- Stand of a hand-cranked fluting machine. Closed cuffs, 200 mm round, slip on from the left.
- Datum: lower roller's axis at mid-length; x towards the crank, y back, z up.
- Base deck: z = -80; two M6 screws from below at x 90.5, y 8 and 48.
- Roller, laid in from above: 32.5 mm over its flutes (x ±73). Left stud: 10 mm spigot, face at x -73.6. Right journal: 22.7 mm, shoulder at x 80; crank from x 98.
- Journal cap: x 82 to 92, sole at z 0, back at y 26; M5 screw at y 17.
- Upper head's fork: 26 mm wide about x 0. Pivot at y 40, z 55.5: 10 mm shank, square shoulder 12 mm into the frame, then M8.
- Latch pin: 8 mm, along y at x -3, z 29.5; seat at y 82.8.
- Loads when latched: journal 330 N, stud 130 N, pivot 330 N up, latch 390 N down.
- 3,000 a year; no cores.

Everything has to hang from the crank side, so this is one grey-iron sand casting with a single upright. It draws front to back without cores, and its fits are machined.

The lower arm is a T: a flange 29 mm wide and 5.5 mm thick on a 7 mm web that deepens towards the upright. With the roller it measures about 163 mm round where the cloth lies, so the cuff passes. The flange lies 20.5 mm below the axis and leaves 4 mm under the flutes.

The saddle is open at the top, because the arm's upturned left end stops the roller from being threaded into a closed eye. Its flat face continues back as the cap's seat, with a rounded corner into the upright.

The pivot's seat is 10 mm across and 12 mm deep with a flat floor, on which the pin's shoulder locks. The M8 thread lies behind it.

The latch stands on a long boss, which twists its bracket. The peak there is estimated at 150 MPa, so it gets the first load test.

The model, in FreeCAD:

```python
"""Frame."""

from math import copysign, radians, sin, tan

import FreeCAD as App
import Part
from FreeCAD import Vector

DRAFT = 1.5
STOCK = 1.5
END_PLAY = 0.2
ROLLER_PLAY = 0.6
BASE_H = 18
ROLLER_AT = Vector(-13, -22, 98)
CENTRES = 30.5
FLUTE_END = 73
SHOULDER = 80
JOURNAL_D = 23
SPIGOT_D = 10
FOOT_Z = BASE_H - ROLLER_AT.z
FOOT_SCREWS = [(90.5, 8), (90.5, 48)]
ARM_R, UPTURN, THRUST, SADDLE_END = 15, -FLUTE_END - ROLLER_PLAY, SHOULDER + ROLLER_PLAY, 97
TOP_ARM_R, ELBOW_R, ELBOW_X = 11, 13, 85
PIVOT_Y, PIVOT_Z = 40, 25  # from the upper roller
PIVOT_D = 10
PIN_D = 8
PIN_L = 16
PIVOT_SEAT = 12
PIVOT_THREAD = 12
LATCH_X, LATCH_Y, LATCH_Z, LATCH_W = -3, 48, -26, 10  # from the pivot
LATCH_SEAT = Vector(LATCH_X, PIVOT_Y + LATCH_Y - LATCH_W / 2 - END_PLAY, CENTRES + PIVOT_Z + LATCH_Z)
CAP_X = 87
CAP_W = 10
CAP_H = 13.5
CAP_HEEL = 26
CAP_SEAT_R = 3
CAP_SCREW_AT = Vector(CAP_X, 17, 0)
CAP_SCREW_L = 25
CAP_THREAD = CAP_SCREW_L - CAP_H + 2
FORK_W = 26
O, X, Y, Z = Vector(0, 0, 0), Vector(1, 0, 0), Vector(0, 1, 0), Vector(0, 0, 1)


def outline(*corners):
    """A wire through corners (u, v), or (u, v, radius) where they are rounded."""
    points = [Vector(u, v, 0) for u, v, *radius in corners]
    turns = []
    for i, (u, v, *radius) in enumerate(corners):
        point = points[i]
        if not radius:
            turns.append([point])
            continue
        r = radius[0]
        back = (points[i - 1] - point).normalize()
        ahead = (points[(i + 1) % len(points)] - point).normalize()
        half = back.getAngle(ahead) / 2
        middle = point + (back + ahead).normalize() * (r / sin(half) - r)
        turns.append([point + back * (r / tan(half)), middle, point + ahead * (r / tan(half))])
    edges = []
    for last, turn in zip([turns[-1], *turns], turns):
        edges.append(Part.LineSegment(last[-1], turn[0]).toShape())
        if len(turn) == 3:
            edges.append(Part.Arc(*turn).toShape())
    return Part.Wire(edges)


def symmetric(*side):
    """An outline from the corners of its right side, bottom to top."""
    return outline(*side, *[(-u, *rest) for u, *rest in reversed(side)])


def inset(corners, d):
    """The corners of an outline, given counter-clockwise, moved in by d all round."""
    points = [Vector(u, v, 0) for u, v, *radius in corners]
    moved = []
    for i, (u, v, *radius) in enumerate(corners):
        before = (points[i] - points[i - 1]).normalize()
        after = (points[(i + 1) % len(points)] - points[i]).normalize()
        shift = Z.cross(before + after) * (d / (1 + before.dot(after)))
        turn = before.cross(after).z
        moved.append((u + shift.x, v + shift.y, *[r - copysign(d, turn) for r in radius]))
    return moved


def drafted(corners, height, angle=DRAFT):
    """A block that rises from its outline along Z and narrows by the draft."""
    rim = inset(corners, height * tan(radians(angle)))
    return Part.makeLoft([outline(*corners), outline(*rim).translated(Z * height)], True, True)


def slab(corners, width, edge=0, angle=DRAFT, y=0):
    """A cast shape, drafted both ways from its parting plane at y, with rounded edges."""
    half = drafted(corners, width / 2, angle)
    if edge:
        end = max(half.Faces, key=lambda f: f.CenterOfMass.z)
        half = half.makeFillet(edge, end.Edges)
    return half.fuse(half.mirror(O, Z)).rotated(O, X, 90).translated(Y * y)


def prism(shape, start=-200, length=400):
    """An outline in (y, z), extruded along X."""
    return Part.Face(shape).extrude(Z * length).translated(Z * start).rotated(O, Vector(1, 1, 1), 120)


def turned(at, along, *corners):
    """A round piece about an axis, from its half section (radius, distance along the axis)."""
    side = X if abs(along.z) > 0.5 else Z
    section = Part.Face(outline(*corners))
    section.Placement = App.Placement(at, App.Rotation(side, along, side.cross(along)))
    return section.revolve(at, along, 360)


def barrel(at, along, start, end, d, edge=0.8):
    """A round boss that lies in the parting plane; its ends are slightly domed, for draft."""
    dome = d / 2 * tan(radians(2 * DRAFT))
    return turned(at, along, (0, start), (1, start), (d / 2, start + dome, edge), (d / 2, end - dome, edge), (1, end), (0, end))


def drill(at, along, d, depth, tap=0, tap_depth=0):
    """A hole with its drill point, and its thread, to be cut."""
    mouth = [(tap / 2, 0), (tap / 2, tap_depth), (d / 2, tap_depth)] if tap else [(d / 2, 0)]
    return turned(at, along, (0, 0), *mouth, (d / 2, depth), (0, depth + 0.3 * d))


def trim(low, high):
    """The box between two corners, to be milled off."""
    low, high = Vector(low), Vector(high)
    size = high - low
    return Part.makeBox(size.x, size.y, size.z, low)


def frame_casting():
    top, foot = CENTRES + PIVOT_Z, FOOT_Z - 2.5

    # lower arm: a flange that turns up at both ends, on a web
    flange = slab([(-81, 16), (-81, -26, 15), (89, -26, 7), (89, -4), (THRUST + 0.2, -4), (THRUST + 0.2, -20.5, 4),
                   (UPTURN - 0.2, -20.5, 5), (UPTURN - 0.2, 16)], 2 * ARM_R - 1, 1.5)
    web = slab([(-80.3, -5), (-77, -37.5, 17), (75, -52.5, 20), (77, FOOT_Z + 1), (96.5, FOOT_Z + 1), (96.5, -13),
                (83, -13), (83, -23, 6), (-74.5, -23, 9), (-75, -5)], 7, 2)
    frame = (
        flange.common(prism(symmetric((ARM_R, -30), (ARM_R, 13, 14))))
        .fuse(barrel(O, X, -79, UPTURN + 2.2, 24))
        .fuse(barrel(O, X, THRUST - 2.3, SADDLE_END + 2.3, 2 * ARM_R))
        .fuse(web)
    )
    # the two long corners between web and flange
    corners = [
        e for e in frame.Edges
        if e.Length > FLUTE_END and 3 < abs(e.CenterOfMass.y) < 4 and -27 < e.CenterOfMass.z < -25
    ]
    frame = frame.makeFillet(2.5, corners)

    # upright on its foot
    upright = slab([(76, foot), (103, foot), (103, FOOT_Z + 5), (98, FOOT_Z + 5, 3), (96, FOOT_Z + 35, 100), (96, 46), (85, 46),
                    (85, FOOT_Z + 35, 100), (82.5, FOOT_Z + 5, 3), (76, FOOT_Z + 5)], 140, angle=1.1)
    side = outline((-3, foot - 1), (66, foot - 1), (66, FOOT_Z + 5), (57, FOOT_Z + 8, 8), (54, 8, 100), (46, 42), (33, 43),
                   (CAP_HEEL - STOCK, STOCK, 3), (0, STOCK), (-2, -60), (-3, FOOT_Z + 6))
    frame = frame.fuse(upright.common(prism(side)))

    # pad behind the saddle, for the journal cap and its screw
    u, v = (CAP_W + 2) / 2, 23 / 2
    pad = drafted([(-u, -v, 2), (u, -v, 2), (u, v, 2), (-u, v, 2)], CAP_HEEL)
    frame = frame.fuse(pad.rotated(O, X, -90).translated(Vector(CAP_X, 0, -9)))
    meeting = Vector(85.5, CAP_HEEL, -9)  # where its end meets the upright
    corner = min(frame.Edges, key=lambda e: e.CenterOfMass.distanceToPoint(meeting))
    frame = frame.makeFillet(2, [corner])

    # round upper arm
    start, bend = FORK_W / 2 + 1, ELBOW_X - ELBOW_R
    straight = Part.makeCylinder(TOP_ARM_R, bend - start, Vector(start, PIVOT_Y, top), X)
    disc = Part.Face(Part.Wire(Part.Circle(Vector(bend, PIVOT_Y, top), X, TOP_ARM_R).toShape()))
    elbow = disc.revolve(Vector(bend, PIVOT_Y, top - ELBOW_R), Y, 90)
    root_at = Vector(ELBOW_X, PIVOT_Y, top - ELBOW_R - 1)
    arm = straight.fuse(elbow).fuse(Part.makeCylinder(TOP_ARM_R, 1, root_at))
    root = Part.makeLoft(
        [
            Part.Wire(Part.Circle(root_at, Z, TOP_ARM_R).toShape()),
            Part.Wire(Part.Circle(Vector(90.5, PIVOT_Y, 10), Z, 3.5).toShape()),
        ],
        True,
    )
    frame = (
        frame.fuse(arm)
        .fuse(barrel(Vector(0, PIVOT_Y, top), X, FORK_W / 2 - STOCK, FORK_W / 2 + 7, 2 * TOP_ARM_R - 2))
        .fuse(root)
    )

    # bracket and rear projection for the latch
    bracket = slab([(16, 35, 5), (-6, 35), (-6, 23), (30, 23, 14), (36, top), (16, top)], 10, 2, y=PIVOT_Y)
    projection = Part.makeCone(8, 9, LATCH_SEAT.y + STOCK - PIVOT_Y + 6, LATCH_SEAT + Y * STOCK, -Y)
    return frame.fuse(bracket).fuse(projection)


top = CENTRES + PIVOT_Z
frame = (
    frame_casting()
    .cut(trim((70, -10, FOOT_Z - 5), (110, 75, FOOT_Z)))
    .cut(trim((UPTURN, -16, -16), (UPTURN + 3, 16, 16)))
    .cut(trim((THRUST - 3, -16, -16), (THRUST, 16, 16)))
    .cut(trim((SADDLE_END, -16, -16), (SADDLE_END + 3, 16, 16)))
)

# open saddle, and seat for the journal cap
saddle = prism(
    outline((-16, 0), (CAP_HEEL, 0, CAP_SEAT_R), (CAP_HEEL, 16), (-16, 16)),
    THRUST - 3,
    SADDLE_END - THRUST + 6,
)
# flat-bottomed seat for the pivot pin's shoulder
pivot_seat = Part.makeCylinder(PIVOT_D / 2, PIVOT_SEAT, Vector(FORK_W / 2 + END_PLAY, PIVOT_Y, top), X)
frame = (
    frame.cut(saddle)
    .cut(trim((FORK_W / 2 - 3, PIVOT_Y - 12, top - 12), (FORK_W / 2 + END_PLAY, PIVOT_Y + 12, top + 12)))
    .cut(trim(LATCH_SEAT - Vector(10, 0, 10), LATCH_SEAT + Vector(10, 3, 10)))
    .cut(drill(Vector(SADDLE_END, 0, 0), -X, JOURNAL_D, 20))
    .cut(drill(Vector(UPTURN, 0, 0), -X, SPIGOT_D, 10))
    .cut(pivot_seat)
    .cut(drill(Vector(FORK_W / 2 + END_PLAY + PIVOT_SEAT, PIVOT_Y, top), X, 6.8, PIVOT_THREAD + 7, tap=8, tap_depth=PIVOT_THREAD + 3))
    .cut(drill(LATCH_SEAT, -Y, PIN_D, PIN_L + 2))
)
for x, y in FOOT_SCREWS:
    frame = frame.cut(drill(Vector(x, y, FOOT_Z), Z, 5, 15, tap=6, tap_depth=12))
frame = frame.cut(drill(CAP_SCREW_AT, -Z, 4.2, CAP_THREAD + 2.5, tap=5, tap_depth=CAP_THREAD))

result = frame.removeSplitter()
Part.show(result)
```
